A hatch latch on an outdoor aircraft has to turn freely by hand while the M3 screw that holds it stays fully tight; this part makes that possible, and 100 are needed a year. Measured up from the floor of the latch's well, a wave washer with a 6.4 mm bore takes the first 0.6 mm and pushes up with 25 N, then comes the latch's 2 mm web with a 6.0 mm bore, then a 9 mm well in the latch; a coin slot crosses that well 5.1 mm above the floor. The screw's head is 5.7 mm across and 1.65 mm high, its insert lies flush in the floor, and the hatch adds about 30 N of upward pull.

The screw should clamp this bush to the floor and never touch the latch. Its shank is therefore 2.6 mm long, the washer's 0.6 mm plus the web's 2 mm, and the spring holds the latch against the head without rattle.

The shank is 5.94 mm across, which leaves 0.06 mm in the latch's bore. An 8 mm head laps the web by 1 mm all round and fits the 9 mm well. It is 0.8 mm thick: with the screw's head on top the stack ends at 5.05 mm, just under the coin slot. The bore is 3.2 mm for the M3 screw, and a 0.3 mm chamfer leads the shank into washer and latch.

Stainless 303 turns well, doesn't rust in rain and runs cleanly against a metal latch. The part is turned from bar, drilled and parted off, then chucked again to face the head, because the screw bears on it.

The part in build123d (millimetres):

```python
"""Latch bush."""

from build123d import *

LATCH_GAP = 0.6
LATCH_WEB = 2
LATCH_BORE = 6
BUSH_D, BUSH_BORE, BUSH_L, BUSH_HEAD, BUSH_LEAD = LATCH_BORE - 0.06, 3.2, LATCH_GAP + LATCH_WEB, (8, 0.8), 0.3

with BuildPart() as bush:
    with BuildSketch(Plane.XZ):
        r, (head, high), bore = BUSH_D / 2, BUSH_HEAD, BUSH_BORE / 2
        Polygon((bore, 0), (r - BUSH_LEAD, 0), (r, BUSH_LEAD), (r, BUSH_L), (head / 2, BUSH_L), (head / 2, BUSH_L + high), (bore, BUSH_L + high), align=None)
    revolve(axis=Axis.Z)

result = bush.part
```
